Rain must be kept off a diesel burner that sticks out from the front of a trailer's heated casing. Taking the casing's flat front face and centreline as datum, the burner reaches 472 mm ahead, 165 mm to one side and 185 mm to the other, and its top is 610 mm above the road. Behind it a mounting plate, 356 mm wide, rises to 676 mm. The casing's face is flat for 440 mm each side of centre. A mechanic must get at the burner from the front and the sides, and it draws its air from around it. The cover carries only itself, with road shocks. Yearly need: 150.

A roof with short sides keeps off rain and still leaves the burner open below and in front for air and spanners. It is one piece of 3 mm S235, laser-cut and folded down along both edges, then welded to the casing by its rear edge.

The roof is 490 mm long, 18 mm past the burner, and 480 mm wide, which leaves more than 50 mm beside it. Its underside is 737 mm above the road, 61 mm over the mounting plate.

The sides also act as the cantilever's ribs. They are deepest, about 178 mm overall, for the 150 mm next to the casing, where bending is greatest. From there they taper towards the front, which opens the view and reach to the burner.

The model, in FreeCAD:

```python
"""Burner hood. X = 0 is the casing's front face, with +X ahead; Y = 0 is the centreline; Z = 0 is the roof's underside, 737 mm above the road."""

import math

import FreeCAD as App
import Part
from FreeCAD import Vector

SHEET = 3
BEND = 1.5  # inside radius, in thicknesses

setback = (BEND + 1) * SHEET  # From the outer corner of a fold to the start of its radius.
half, length = 240 - setback, 490
fold = -BEND * SHEET  # height at which the side walls start
bottom = fold - 170
inner = half - fold
outer = inner + SHEET


def line(start, end):
    return Part.LineSegment(Vector(0, *start), Vector(0, *end)).toShape()


def arc(start, end, side, radius):
    d = radius * math.sqrt(0.5)
    middle = Vector(0, side * (half + d), fold + d)
    return Part.Arc(Vector(0, *start), middle, Vector(0, *end)).toShape()


# Folded sheet, as a channel along X
profile = Part.Wire([
    line((-outer, bottom), (-outer, fold)),
    arc((-outer, fold), (-half, SHEET), -1, setback),
    line((-half, SHEET), (half, SHEET)),
    arc((half, SHEET), (outer, fold), 1, setback),
    line((outer, fold), (outer, bottom)),
    line((outer, bottom), (inner, bottom)),
    line((inner, bottom), (inner, fold)),
    arc((inner, fold), (half, 0), 1, BEND * SHEET),
    line((half, 0), (-half, 0)),
    arc((-half, 0), (-inner, fold), -1, BEND * SHEET),
    line((-inner, fold), (-inner, bottom)),
    line((-inner, bottom), (-outer, bottom)),
])
result = Part.Face(profile).extrude(Vector(length, 0, 0))

# Sloping lower edge of both side walls
y = outer + SHEET
triangle = Part.makePolygon([
    Vector(150, -y, bottom),
    Vector(length, -y, bottom),
    Vector(length, -y, fold - 25),
    Vector(150, -y, bottom),
])
slope = Part.Face(triangle).extrude(Vector(0, 2 * y, 0))
result = result.cut(slope)

Part.show(result)
```
